- First gear of a robot's track drive, on the output shaft of a gearmotor.
- Zero is the motor-side end of the mating gear's teeth, which run to 10. Lengths count away from the motor.
- Mating gears, module 1.25 and 20 degrees: 41 teeth at 38.125 mm on one side of the robot, 36 teeth at 35 mm on the other.
- Motor shaft: 8 mm, ending at 12.5, with a flat 1 mm deep from −3.5 to its end.
- Outer support: a bearing of 12 bore from 12 to 20. Its housing has a 24 mm opening from 11 to 12, and is fixed only after it has lined itself up with the pinion.
- Round the shaft, up to −1, a fixed plate leaves a 21 mm hole.
- Peak torque 5.6 N·m, 220 rpm, both directions.
- Grease, up to about 75 °C; 80 a year.

The distances fix the teeth: 2 × 38.125 / 1.25 − 41 = 20, and 2 × 35 / 1.25 − 36 = 20. The teeth carry 5600 / 12.5 = 448 N and bend at 112 MPa with a form factor of 0.32. I use 42CrMo4, turned from both ends, broached, ground on the journal and hobbed on the finished bore, so the teeth run true to it.

The motor's shaft centres the pinion in a D bore of 8.05 mm, and the flat drives it. The pinion can slide on the shaft; the outer bearing alone sets it lengthwise. So the two never push against each other.

A 15 mm hub reaches back to −2.5 for more length on the flat, and stays 1 mm clear of the flat's end. In front, the same diameter runs to a shoulder at 12. Beyond it the 12.01 mm journal is a light press in the bearing and leaves a wall of 2 mm round the bore.

CAD program (build123d, mm):

```python
"""Pinion. The gearbox's shaft centres it, and is free to slide in it. Its one bearing sets it lengthwise and takes half of the teeth's force."""

import math
from build123d import *

LEFT, RIGHT = -1, 1
SIDES = (LEFT, RIGHT)
LEAD = 0.5  # lead-in of bores, spigots and shaft ends
AXLE_BEARING = (12, 28, 8)  # 6001, the pinion's outer support: bore, outside, width
BEARING_PRESS = 0.01
MODULE, BACKLASH, PRESSURE = 1.25, 0.1, 20
PINION_TEETH = 20
GEAR_W = 10
GEAR_GAP = 1
PINION_HUB, PINION_PLAY = (15, 2.5), 0.05
BRIDGE_LIP = (24, 1)
PINION_SHOULDER = GEAR_W + GEAR_GAP + BRIDGE_LIP[1]
PINION_END = PINION_SHOULDER + AXLE_BEARING[2]
SHAFT_D = 8
SHAFT_FLAT = 1
UP = (Align.CENTER, Align.CENTER, Align.MIN)


def polar(r, degrees):
    return r * math.cos(math.radians(degrees)), r * math.sin(math.radians(degrees))


def gear_outline(teeth):
    """Involute teeth, the first one on +x."""
    pitch = MODULE * teeth / 2
    base, root, tip = pitch * math.cos(math.radians(PRESSURE)), pitch - 1.25 * MODULE, pitch + MODULE

    def half_angle(r):
        involute = lambda at: math.tan(math.acos(base / at)) - math.acos(base / at)
        return math.degrees((math.pi * MODULE - BACKLASH) / (4 * pitch) + involute(pitch) - involute(r))

    radii = [base + (tip - base) * (k / 5) ** 1.5 for k in range(6)]
    step, foot = 360 / teeth, half_angle(base)
    with BuildSketch() as outline:
        with BuildLine():
            for at in (k * step for k in range(teeth)):
                for side in SIDES:
                    Line(polar(root, at + side * foot), polar(base, at + side * foot))
                    Spline([polar(r, at + side * half_angle(r)) for r in radii])
                ThreePointArc(polar(tip, at - half_angle(tip)), polar(tip, at), polar(tip, at + half_angle(tip)))
                ThreePointArc(polar(root, at + foot), polar(root, at + step / 2), polar(root, at + step - foot))
        make_face()
    return outline.sketch


def pinion_bore():
    """A D, so that the shaft's flat carries the torque."""
    with BuildSketch() as bore:
        Circle((SHAFT_D + PINION_PLAY) / 2)
        with Locations((SHAFT_D - SHAFT_FLAT + PINION_PLAY / 2, 0)):
            Rectangle(SHAFT_D, SHAFT_D, mode=Mode.SUBTRACT)
    return bore.sketch


teeth, bore, (hub, tail) = gear_outline(PINION_TEETH), pinion_bore(), PINION_HUB
with BuildPart() as pinion:
    extrude(teeth, GEAR_W)
    with Locations((0, 0, -tail)):
        Cylinder(hub / 2, tail + PINION_SHOULDER, align=UP)
        Cylinder((AXLE_BEARING[0] + BEARING_PRESS) / 2, tail + PINION_END, align=UP)
    ends = pinion.edges().filter_by(GeomType.CIRCLE).group_by(Axis.Z)
    chamfer(ends[0] + ends[-1], LEAD)
    with BuildSketch(Plane.XY.offset(-tail)):
        add(bore)
    extrude(amount=tail + PINION_END, mode=Mode.SUBTRACT)
    with Locations((0, 0, -tail)):
        Cone(SHAFT_D / 2 + LEAD, SHAFT_D / 2 - SHAFT_FLAT, SHAFT_FLAT + LEAD, align=UP, mode=Mode.SUBTRACT)

result = pinion.part
```
